A robot's forearm swings on a 70 mm shaft between the two ears of its lower arm. On each side a ring must fill the gap between forearm and bearing, and give the grease seal something to run on.

Measured from the arm's middle plane: the forearm's hub ends at 103 mm and the bearing's inner ring begins at 133 mm, with a face 70 to 92 mm across. The ear has an 88 mm passage from 110 to 116 mm, then a 100 mm bore for a seal 10 mm wide. Stock seals for that bore fit 75, 80 or 85 mm.

The stack is clamped with about 40 kN. The ring turns with the forearm, back and forth, in wet glaze dust. We need 400 a year.

The length is given: 133 - 103 = 30 mm. What remains is the outside, which is also the seal's track.

At 85 mm the ring would clear the 88 mm passage by only 1.5 mm. At 75 mm its wall would be under 2.5 mm, too thin to harden on the surface without going right through. I choose 80 mm, with 4 mm of clearance and a wall of 5 mm. The clamping force then gives 40,000/1,167 = 34 MPa.

Dust at a lip seal wears a groove in soft steel. I therefore turn the ring from C45 hollow bar, harden the track and grind it. The bore is 70.1 mm, so the ring slides onto the shaft by hand while the bearing does the locating. Edges have 0.5 mm chamfers, and the rest is blackened.

The model, in FreeCAD:

```python
"""Elbow spacer. Its end on the forearm's hub lies on z = 0, 103 mm from the arm's middle plane; z points outward, to the bearing."""

import FreeCAD as App
import Part
from FreeCAD import Vector

LEAD_IN = 0.5
ELBOW_BEARING = (70, 110, 25, 19)
ELBOW_SEAL = (80, 100, 10)
ELBOW_CONE = 133
FOREARM_HUB = 103


def sleeve(bore, outside, wide):
    """A tube along z from z = 0, with a lead-in at each end of its outside and of its bore."""
    tube = Part.makeCylinder(outside / 2, wide).cut(
        Part.makeCylinder(bore / 2, wide + 2, Vector(0, 0, -1))
    )
    rims = [e for e in tube.Edges if isinstance(e.Curve, Part.Circle)]
    return tube.makeChamfer(LEAD_IN, rims)


result = sleeve(ELBOW_BEARING[0] + 0.1, ELBOW_SEAL[0], ELBOW_CONE - FOREARM_HUB)
Part.show(result)
```
